Design the corner leg of a 1.5 m square steel cutting table whose frame's top edge is 700 mm above the floor. The leg embraces the frame's outer corner and is bolted to both faces with M8 bolts; on each face they lie 32 mm from that corner and 14 mm below the top edge, and 87 mm from it and 30 mm below. The corner's sharp edge is nipped off, 3 mm along each face, to make room for a bend; the distances count from where the faces would meet. It carries up to 1,700 N downward, plus the shoves of people and plates. At two of the corners a 5 mm bracket plate lies on the outside of one face and shares its bolts. Yearly need: 800.

Weight alone hardly loads this leg; being pushed sideways is what it has to be shaped for. The foot stands free on the floor, so the bending from a shove is nil there and grows toward the bolts. The shape follows that: two wings at a right angle, 110 mm wide at the top and 32 mm at the foot.

I cut it from 3 mm S235 and fold it once along its full height. At the foot about 177 mm² remain, so 1,700 N gives 9.6 MPa. The fold makes the leg stiff both ways without a weld, and its outer faces stay flat for the bracket plates.

Each wing has two 9 mm holes, 55 mm apart across and 16 mm in height, so that the pair resists turning. The leg is symmetrical about its fold, so one part fits all four corners. It is powder coated.

CAD program (FreeCAD, mm):

```python
"""Leg. The origin is its own outer corner at the floor, 3 mm outside the frame's two faces."""

import math

import FreeCAD as App
import Part
from FreeCAD import Vector

CLEAR = {3: 3.4, 4: 4.5, 5: 5.5, 6: 6.6, 8: 9}
TABLE_H = 700
LEG_T, LEG_TOP, LEG_FOOT = 3, 110, 32
LEG_BOLTS = [(35, 686), (90, 670)]  # from the leg's outer corner, above the floor


def fold(length, t, r=None):
    """A square bend of inside radius r (t, if none is given), standing on the floor with its outer corner line on the Z axis."""
    inner = r or t
    outer = t + inner
    k = math.sqrt(0.5)
    outer_mid = Vector(outer - outer * k, outer - outer * k, 0)
    inner_mid = Vector(outer - inner * k, outer - inner * k, 0)
    section = Part.Wire([
        Part.Arc(Vector(0, outer, 0), outer_mid, Vector(outer, 0, 0)).toShape(),
        Part.LineSegment(Vector(outer, 0, 0), Vector(outer, t, 0)).toShape(),
        Part.Arc(Vector(outer, t, 0), inner_mid, Vector(t, outer, 0)).toShape(),
        Part.LineSegment(Vector(t, outer, 0), Vector(0, outer, 0)).toShape(),
    ])
    return Part.Face(section).extrude(Vector(0, 0, length))


bend = fold(TABLE_H, LEG_T)

outline = [(2 * LEG_T, 0), (LEG_FOOT, 0), (LEG_TOP, TABLE_H), (2 * LEG_T, TABLE_H)]
points = [Vector(x, 0, z) for x, z in outline]
plate = Part.Face(Part.makePolygon(points + points[:1])).extrude(Vector(0, LEG_T, 0))
for x, z in LEG_BOLTS:
    plate = plate.cut(Part.makeCylinder(CLEAR[8] / 2, LEG_T + 2, Vector(x, -1, z), Vector(0, 1, 0)))

# the second plate mirrors the first across the corner's diagonal
other_plate = plate.mirror(Vector(0, 0, 0), Vector(1, -1, 0))

leg = bend.multiFuse([plate, other_plate]).removeSplitter()

result = leg
Part.show(result)
```
